Bare steel under a steel machine foot slides. This part gives grip between a transporter's turntable and its load, and can be replaced when worn.

- It covers a steel plate 320 × 320 mm, corners rounded to 15 mm, whose top lies 240 mm above the floor. The load face must be at 250 mm.
- The plate has six M8 threads, 14 mm deep, at x = −140, 0 and 140, y = ±140 mm from its middle; y is the direction of travel.
- Load: 200 kN, spread or on part of the face. No metal may touch the load.
- Oil and grease from machine tools, indoor temperatures.
- 20 a year.

Oil decides the material: nitrile rubber withstands it. Spread over the whole face, the load is 200,000 / 320² = 2 MPa. Grooves and countersinks take over half of that face, so the ribs between them bear 200,000 / 43,200 = 4.6 MPa.

The pad is 4 mm rubber sheet on a 6 mm back of steel S235, which together make up the height exactly. The sheet is bonded on in a heated flat press, and the steel's underside and edges are painted. At 20 a year a mould would not pay, so the grooves are cut. They run along the travel at a 10 mm pitch, 0.6 mm deep and round-bottomed. They stop short of the edges and of the screws, so the rubber stays whole round each head.

The six holes are 9 mm with countersinks 25.9 mm wide. That is wider than an M8 head needs, so the heads sit 4 mm under the face, flush with the steel back. The turntable's designer is asked for screws M8 × 16, of class 8.8 or better: they reach 10 mm into the threads, and 20 mm ones would run to the threads' very end.

On oil the steel back could slide on the plate, so the screws hold it. At its peak the drive pushes with 59 kN. Without any friction the screws' cores then see 59,000 / (6 × 32.8) = 300 MPa in shear, and class 8.8 bears about 480.

The back is there for a small foot that bears the whole load. On 100 × 100 mm the pressure is 20 MPa. In a pad all of rubber the shape factor would be 100 / (4 × 10) = 2.5, so rubber of 70 Shore A would have a modulus of about 7.3 × (1 + 1.06 × 2.5²) = 56 MPa and give 10 × 20 / 56 = 3.6 mm: a foot over a screw would meet a head that lay 2 mm deep. At 4 mm the shape factor is 100 / (4 × 4) = 6.25 and the modulus 7.3 × (1 + 1.06 × 6.25²) = 310 MPa. The rubber gives 4 × 20 / 310 = 0.26 mm, or 0.9 mm with the grooves pressed flat, which leaves 3.1 mm over the heads.

At the foot's edges the rubber shears by 6 × 6.25 × 0.26 / 4 = 2.4, which stretches it to 2.8 times its length. The sheet must therefore bear 4 times, an elongation at break of 300%. On 80 × 80 mm the same sums give a shear of 4.7, which would tear it. So the full load needs at least 100 × 100 mm of the pad. The brief names no smallest foot: the lead engineer must settle whether a smaller one ever bears the whole load.

The part in build123d (millimetres):

```python
"""Turntable pad, rubber on a steel back. z = 0 is its underside, which lies on the plate, 240 above the floor."""

from build123d import *

CLEAR = {3: 3.4, 4: 4.5, 5: 5.5, 6: 6.6, 8: 9, 10: 11, 12: 13.5, 20: 22}  # ISO 273, medium
SINK = 2.24  # head of an ISO 10642 screw, in diameters
PAD_T, GROOVE_D, GROOVE_DEPTH, GROOVE_PITCH = 10, 19.05, 0.6, 10  # round-bottomed grooves
PAD_SCREW = 8
PAD_INSET = 20
BACK_T = 6  # the steel back, with the rubber bonded onto it
PAD_SUNK = PAD_T - BACK_T  # the heads lie flush in the back
PAD_SINK = SINK * PAD_SCREW + 2 * PAD_SUNK
TABLE_W = 320
TABLE_CORNER = 15
TABLE_BORDER = 10
TABLE_PAD_HOLES = [(a * (TABLE_W / 2 - PAD_INSET), b * (TABLE_W / 2 - PAD_INSET)) for a in (-1, 0, 1) for b in (-1, 1)]


def level(z):
    return Plane.XY.offset(z)


def sunk_holes(plane, spots, d, sink_d, depth=None):
    with Locations(plane), Locations(*spots):
        CounterSinkHole(d / 2, sink_d / 2, depth, 90)


def pad_grooves(width, length, border, screws):
    """Each groove as x, and y at its ends' centres; they stop short of the screws."""
    count, end, room = int((width - 2 * border) // GROOVE_PITCH), length / 2 - border - GROOVE_PITCH / 2, (PAD_SINK + GROOVE_PITCH) / 2
    for x in (GROOVE_PITCH * (k - (count - 1) / 2) for k in range(count)):
        ends = [-end, *(round(v + s * room) for u, v in sorted(screws) if abs(u - x) < room for s in (-1, 1)), end]
        yield from ((x, y0, y1) for y0, y1 in zip(ends[::2], ends[1::2]) if y1 - y0 > GROOVE_PITCH)


def groove(length):
    """The room of a round-ended groove along y."""
    r, end = GROOVE_D / 2, length / 2
    half = Wire([Edge.make_tangent_arc((0, -end - r), (1, 0), (r, -end)), Edge.make_line((r, -end), (r, end)),
                 Edge.make_tangent_arc((r, end), (0, 1), (0, end + r)), Edge.make_line((0, end + r), (0, -end - r))])
    return Solid.revolve(Face(half), 180, Axis.Y)


width = TABLE_W
length = TABLE_W
corner = TABLE_CORNER
border = TABLE_BORDER
screws = TABLE_PAD_HOLES

with BuildPart() as p:
    with BuildSketch():
        RectangleRounded(width, length, corner)
    extrude(amount=PAD_T)
    add([Pos(x, (y0 + y1) / 2, PAD_T - GROOVE_DEPTH + GROOVE_D / 2) * groove(y1 - y0) for x, y0, y1 in pad_grooves(width, length, border, screws)], mode=Mode.SUBTRACT)
    sunk_holes(level(PAD_T), screws, CLEAR[PAD_SCREW], PAD_SINK)

result = p.part
```
